Two side plates form the lower leg link of a small walker; this job is one hand of the pair. Use the knee pin as origin, x toward the foot, seen square to the pins.

Three pins of 10.1 mm pass through: the knee at (0, 0), the control rod's pin at (44.2, 1.2) and the toe's pin at (78.5, 0). The pins are parallel, but the plates aren't. The inner face stands 6.9 mm from the leg's middle at the knee and closes in at 3°, to 2.8 mm at the toe. Sleeves 14.5 mm across sit against it inside at the first two pins. At the knee, the upper link's plate turns outside it, 9.6 mm from the middle. At the rod and toe pins, C-clips 13 mm across bear on the outside and need a face square to the pin.

The pair carries about 2.5 N at the rod pin. The leg is lifted at every step, so weight counts. 120 a year of this hand.

Loads are small and the plate is lifted at every step, so I make it an open frame: bars 2.2 mm wide and 2 mm thick round the outline, with three eyes inside. A swelling toward the knee gives the frame depth near the rod pin, where the link bends most.

It is printed in PLA with the flat inner face on the bed. Every bar then bends along its layers, and the outer edges can be rounded.

The 3° slant is the awkward part. Bores square to the plate would still let the pins through, but they'd lose about 0.15 mm of the 0.4 mm play and bear only on their edges. I lean each 10.5 mm bore by 3°, and set a shallow pad round it whose face is square to the pin, 2.5 mm out from the inner face. The clips then lie flat and don't rock.

The eye at the rod pin is 17 mm across, the other two 14.5 mm, because the link's largest force enters there. A sideways knock remains this slim frame's weakness.

CAD program (build123d, mm):

```python
"""Outer link plate."""

import functools
from math import acos, atan2, cos, degrees, hypot, radians, sin
from build123d import *

HOLE_D = 10.5
EDGE, ROUND = 0.4, 0.7
SIDE_PLAY = 0.2
EYE_R, ROD_EYE_R = 7.25, 8.5
PLATE_T, BAR_W, PAD_T, WINDOW_R = 2, 2.2, 2.5, 0.25
OUTER_L = 78.5
ROD_PIN = (44.2, 1.2)
HEEL = (3.5, -6, 4)
OUTER_HUMP = (21, 2, 12)
SKEW = 3


def polar(length, angle):
    return Vector(length * cos(radians(angle)), length * sin(radians(angle)))


def bearing_of(v):
    return degrees(atan2(v.Y, v.X))


def wrap(circles, less=0):
    """The outline drawn taut round circles (x, y, radius), listed counter-clockwise."""
    discs = [(Vector(x, y), r - less) for x, y, r in circles]
    pairs = list(zip(discs, discs[1:] + discs[:1]))
    ways = [bearing_of(b - a) - degrees(acos((ra - rb) / (b - a).length)) for (a, ra), (b, rb) in pairs]
    edges = []
    for ((a, ra), (b, rb)), before, way in zip(pairs, ways[-1:] + ways, ways):
        edges.append(Edge.make_three_point_arc(*(a + polar(ra, before + (way - before) % 360 * k / 2) for k in range(3))))
        edges.append(Edge.make_line(a + polar(ra, way), b + polar(rb, way)))
    return Face(Wire(edges))


def turned(outline):
    """A solid of revolution about z from (radius, height) points."""
    return Solid.revolve(Face(Wire.make_polygon([(r, 0, z) for r, z in outline])), 360, Axis.Z)


def rims(part, *heights):
    """The edges that lie level at these heights."""
    return [e for e in part.edges() if any(all(abs((e @ t).Z - z) < 1e-4 for t in (0, 0.3, 1)) for z in heights)]


def link_frame(outline, eyes):
    """A bar round the outline, with the eyes inside it."""
    with BuildSketch(mode=Mode.PRIVATE) as windows:
        add(wrap(outline, BAR_W))
        for x, y, r in eyes:
            with Locations((x, y)):
                Circle(r, mode=Mode.SUBTRACT)
        fillet([v for v in windows.vertices() if any(abs(hypot(v.X - x, v.Y - y) - r) < 1e-4 for x, y, r in eyes)], WINDOW_R)
    with BuildSketch(mode=Mode.PRIVATE) as frame:
        add(wrap(outline))
        add([f for f in windows.faces() if f.area > BAR_W**2], mode=Mode.SUBTRACT)
    return frame.sketch


OUTER_EYES = [(x / cos(radians(SKEW)), y, r) for x, y, r in ((0, 0, EYE_R), (*ROD_PIN, ROD_EYE_R), (OUTER_L, 0, EYE_R))]
OUTER_OUTLINE = [OUTER_EYES[0], HEEL, OUTER_EYES[2], OUTER_HUMP]


@functools.cache
def make_outer_link_plate():
    """The flat face, at z = 0, looks inward. The pair converges toward the toe, so bores and pads lean to stand square to the pins."""
    with BuildPart() as plate:
        extrude(link_frame(OUTER_OUTLINE, OUTER_EYES), PLATE_T)
        fillet(rims(plate.part, PLATE_T), ROUND)
        for x, y, r in OUTER_EYES:
            hole = HOLE_D / 2
            with Locations(Location((x, y, 0), (0, -SKEW, 0))):
                add(turned([(0, PAD_T / 2), (r - ROUND - SIDE_PLAY, PAD_T / 2), (r - ROUND - SIDE_PLAY, PAD_T), (0, PAD_T)]))
                add(turned([(0, -1), (hole, -1), (hole, PAD_T - EDGE), (hole + EDGE, PAD_T), (0, PAD_T)]), mode=Mode.SUBTRACT)
    return plate.part


result = make_outer_link_plate()
```
